A block rabbit hops because its hind legs are plugged off centre on wheels at the ends of a turning axle. Design that wheel; left and right are alike. Datum: the axle's centre, with z = 0 at the face of the spacer behind the wheel, z outward.

- Axle: hexagon, 3.7 mm across flats, reaching z 20.3; a push-on bush 6 mm long must follow the wheel.
- The leg is a bar, 7 mm thick, with studs of 4.42 mm, 3.5 mm long, 14 mm apart. Its centre line should pass about 12 mm from the axle, at a choice of angles.
- Fixed side plate: face at z -2.0 when all is pushed home.
- The paw on the leg reaches 18.4 mm out from the axis; the wheel must not stand out past it.
- Worst torque 0.29 N·m, all on one leg.
- Children fit it by hand; it may be dropped.
- 40,000 a year.

The stud spacing settles the pattern. On a regular hexagon, neighbouring corners are one radius apart. Six sockets at a radius of 14 mm therefore take a bar at any neighbouring pair, with its centre line at 14 × cos 30° = 12.1 mm, in six positions.

Each socket is 4.4 mm wide and 3.6 mm deep, in a rounded knob of 6.8 mm, which leaves walls of 0.6 to 1.2 mm. The knobs reach 17.4 mm from the axis, inside the limit. Their backs are cut flat, 0.8 mm clear of the side plate.

Spokes 3.8 mm wide and 2.8 mm thick join the knobs to a 12 mm disc. With the whole 0.29 N·m on two knobs, each takes 10.4 N across its spoke, which sees about 13 MPa in bending at the disc, well within ABS. The hub is 5.4 mm long with a hexagonal seat of 3.74 mm, so the wheel slides on but cannot turn. ABS is moulded in a mould of two halves without slides.

CAD program (build123d, mm):

```python
"""Knob wheel. Six ball knobs, two pitches apart, each with a socket in its outer side.

Here z = 0 is the middle of the knobs, 1.8 mm outward from the spacer's face, which is the brief's z = 0.
"""

from math import acos, asin, cos, degrees, pi, radians, sin, tan
from build123d import *

PITCH = 7
HOLE = 4.4
SOCKET_DEEP = 3.6
LEAD_IN, LAND = 0.2, 0.8  # a hole is straight over its land, and drafted from there to its mouth
DRAFT, RIB_DRAFT, BORE_DRAFT = 1, 0.7, 0.6
HEX_SEAT = 3.74
KNOBS, KNOB_RADIUS, KNOB_D, KNOB_COLLAR = 6, 2 * PITCH, 6.8, 6.2
WHEEL_FACE = 2.4  # from the middle of the knobs
WHEEL_BACK, WHEEL_NOSE, KNOB_BACK = 1.8, 3.6, 3  # the hub's ends, and the flat on each knob toward the side plate
WHEEL_HUB, WHEEL_DISC, WHEEL_WEB, SPOKE = 7.6, 12, 2.8, 3.8
UP = (Align.CENTER, Align.CENTER, Align.MIN)


def polar(radius, angle, centre=(0, 0)):
    return centre[0] + radius * cos(radians(angle)), centre[1] + radius * sin(radians(angle))


def lean(height, angle=DRAFT):
    return height * tan(radians(angle))


def bore(diameter, height, land=LAND):
    """A hole from z = 0 up to a face: a straight land, a drafted length and a lead-in."""
    r, neck = diameter / 2, height - LEAD_IN
    wall = [(r, land), (r + lean(neck - land, BORE_DRAFT), neck)] if land < neck else [(r, neck)]
    with BuildPart() as part:
        with BuildSketch(Plane.XZ):
            Polygon((0, 0), (r, 0), *wall, (r + LEAD_IN, height), (0, height), align=None)
        revolve(axis=Axis.Z)
    return part.part


def tube(diameter, height, draft=RIB_DRAFT):
    """A drafted boss that stands on z = 0 and has that diameter at its tip."""
    with BuildPart() as part:
        Cone(diameter / 2 + lean(height, draft), diameter / 2, height, align=UP)
    return part.part


def hexagon_seat(bottom, top, flats=HEX_SEAT):
    """The room for a shaft, with a lead-in at both ends."""
    corner = flats / 2 / cos(pi / 6)
    with BuildPart() as part:
        with BuildSketch(Plane.XY.offset(bottom)):
            RegularPolygon(flats / 2, 6, major_radius=False)
        extrude(amount=top - bottom)
        with Locations(Location((0, 0, bottom)), Location((0, 0, top), (180, 0, 0))):
            Cone(corner + 0.1, corner - 0.4, 0.5, align=UP)
    return part.part


with BuildPart() as part:
    with BuildSketch():
        Circle(WHEEL_DISC / 2)
        with PolarLocations(0, KNOBS, start_angle=90):
            Rectangle(KNOB_RADIUS - 1.5, SPOKE, align=(Align.MIN, Align.CENTER))
    extrude(amount=WHEEL_WEB / 2, taper=3 * DRAFT)
    mirror(about=Plane.XY)
    add(tube(WHEEL_HUB, WHEEL_NOSE, DRAFT))
    add(tube(WHEEL_HUB, WHEEL_BACK, DRAFT), rotation=(180, 0, 0))
    with BuildPart(mode=Mode.PRIVATE) as knob:
        with BuildSketch(Plane.XZ):
            with BuildLine():
                neck = polar(KNOB_D / 2, degrees(acos(KNOB_COLLAR / KNOB_D)))
                flat = polar(KNOB_D / 2, -degrees(asin(2 * KNOB_BACK / KNOB_D)))
                ThreePointArc(flat, (KNOB_D / 2, 0), neck)
                Polyline(neck, (neck[0] - lean(WHEEL_FACE - neck[1], 5 * DRAFT), WHEEL_FACE), (0, WHEEL_FACE), (0, -KNOB_BACK), flat)
            make_face()
        revolve(axis=Axis.Z)
    with PolarLocations(KNOB_RADIUS, KNOBS, start_angle=90):
        add(knob.part)
        with Locations((0, 0, WHEEL_FACE - SOCKET_DEEP)):
            add(bore(HOLE, SOCKET_DEEP), mode=Mode.SUBTRACT)
    add(hexagon_seat(-WHEEL_BACK, WHEEL_NOSE), mode=Mode.SUBTRACT)

result = part.part
```
